On top of a robot's ball-shaped head, 106 mm in radius with 2.5 mm walls, a cap has to close a round opening and hold the camera that looks at visitors. The head's centre is the datum: the opening's edge lies 83 mm up at a radius of 66 mm, with a ledge inside whose lower face is 80 mm up and whose inner radius is 64 mm, and a notch 3.4 mm wide on the left. The camera's barrel is 9 mm across and 16 mm long, and must look level and straight ahead from 94 mm up, with its lead coming from below. A dealer should be able to fit the cap without tools; it is used indoors, touched by curious hands, and made 2,000 times a year.

The cap continues the ball in 2.5 mm ABS, so the head keeps its outline. A level hole through the ball itself would be a poor seat: 94 mm up, the surface faces 62 degrees upward, and the hole would be a long slit. I add a pod, a ball of 23 mm radius centred 41 mm ahead. At the camera its wall faces only 29 degrees upward, and a 9.2 mm hole takes the barrel, which is glued in. The hole alone doesn't aim it: in so thin a sloping wall the barrel can nod about 20 degrees upward, so a fixture must hold it level and straight ahead until the glue has set.

No tools means a snap. A lip with a bead, cut back to three lugs, reaches through the opening and catches 1.1 mm behind the ledge. A round snap could turn, and the camera would look aside, so a 3 mm key on the left lug sits in the notch.

A lip that ran all the way round would be too stiff for a dealer's hands. ABS would take its strain, 1.1 / 64 = 1.7%, for occasional fitting, but to squeeze the whole 1.5 mm lip by 1.1 mm at once takes about 2.5 x 1,800 MPa x 1.1 x 1.5^1.5 / √64 = 1,100 N, and the push is about as large. So the three lugs are each 20 mm long and evenly spaced, one of them at the key. The cap can bend between them, and they are pressed home one after another, the one with the key first.

The last lug is the tight one. The cap shifts until all three lugs press equally, so each gives way by 1.1 / 3 = 0.37 mm. A plain dome of 105 mm radius and 2.5 mm wall, with its rim at 65 mm, bends that far under about 4 x 1,800 MPa x 2.5³ x 105² x 0.37 / 65⁴ = 26 N at each lug, and the push is about as large. At a lug's root, 3 mm from the bead, that is 26 x 3 / (20 x 1.5² / 6) = 10 MPa, a quarter of what ABS bears. The pod makes the front stiffer than a plain dome, so the push is still to be tried on the first mouldings.

In the mould, a split ring forms the lugs' beads and a slide the camera's hole.

The part in CadQuery (millimetres):

```python
"""Hair. The camera looks out of the pod at its front."""

import math
import cadquery as cq

THIN_WALL = 2.5
SEAM = 0.3
HEAD_R = 106
HAIR_Z = 83
POD_R, POD_X, CAMERA_D, CAMERA_Z = 23, 41, 9, 94
LEDGE, BEAD, HAIR_KEY = 1.3, 1.1, 3  # the caps' snaps
LUGS, LUG_SPAN = (90, 210, 330), 18  # degrees from ahead, the first at the key; each lug is 20 long


def turned(*points, arc=360):
    """The body of revolution about Z through these (radius, z)."""
    return cq.Workplane("XZ").polyline(points).close().revolve(arc, (0, 0), (0, 1))


def lugs(*points):
    """The same as turned, but only on three short arcs, so that the cap can bend between them."""
    lug = turned(*points, arc=LUG_SPAN)
    return cq.Workplane().newObject(
        [lug.rotate((0, 0, 0), (0, 0, 1), angle - LUG_SPAN / 2).val() for angle in LUGS]
    )


def funnel(z, lift=0):
    """The cone from the head's centre that meets the ball at z; its seam stands square to the wall."""
    r = math.sqrt(HEAD_R ** 2 - z ** 2)
    return turned((0, z / 2 + lift), (r / 2, z / 2 + lift), (1.5 * r, 1.5 * z + lift), (0, 1.5 * z + lift))


def lip_edge(z):
    """Radius and height of the ledge inside the opening whose seam lies at z."""
    share = 1 - THIN_WALL / HEAD_R
    return share * math.sqrt(HEAD_R ** 2 - z ** 2) - 0.2, share * z - LEDGE


def hair_key():
    """On the left of the hair's lip; it sits in a notch at the head's seam and keeps the camera looking forward."""
    r, z = lip_edge(HAIR_Z)
    return (
        cq.Workplane("XY", origin=(0, r - 0.2, z - 0.4))
        .box(HAIR_KEY, 2 * (BEAD + 0.15), 3, centered=(True, True, False))
    )


def cap_r(z):
    return math.sqrt(HEAD_R ** 2 - (z + 0.8) ** 2)


def cap(outer, inner, z):
    """A cap whose seam lies at z: the beads on its lip's three lugs snap behind the ledge in the head's opening."""
    r, edge = lip_edge(z)
    return (
        outer
        .cut(inner)
        .union(lugs((r - 1, edge + 3), (r + 1, edge + 1.6), (r - 0.6, edge + 0.1)))  # the lip's root
        .intersect(funnel(z, SEAM / 2))
        .intersect(cq.Workplane("XY").circle(cap_r(z)).extrude(2 * HEAD_R))
        .union(lugs(
            (r - 1.6, edge + 3.7), (r - 0.1, edge + 2.2), (r - 0.1, edge - 0.1), (r + BEAD, edge - 0.1),
            (r + BEAD, edge - 0.5), (r - 0.6, edge - 3.4), (r - 1.4, edge - 3.4),
        ))
    )


def hair_form(w):
    pod = cq.Workplane("XZ", origin=(POD_X, 0, HAIR_Z)).sphere(POD_R - w)
    return cq.Workplane("XY").sphere(HEAD_R - w).union(pod)


camera_hole = (
    cq.Workplane("YZ", origin=(POD_X + 6, 0, CAMERA_Z))
    .circle((CAMERA_D + 0.2) / 2)
    .extrude(30)
)

result = (
    cap(hair_form(0), hair_form(THIN_WALL), HAIR_Z)
    .union(hair_key())
    .cut(camera_hole)
)
```
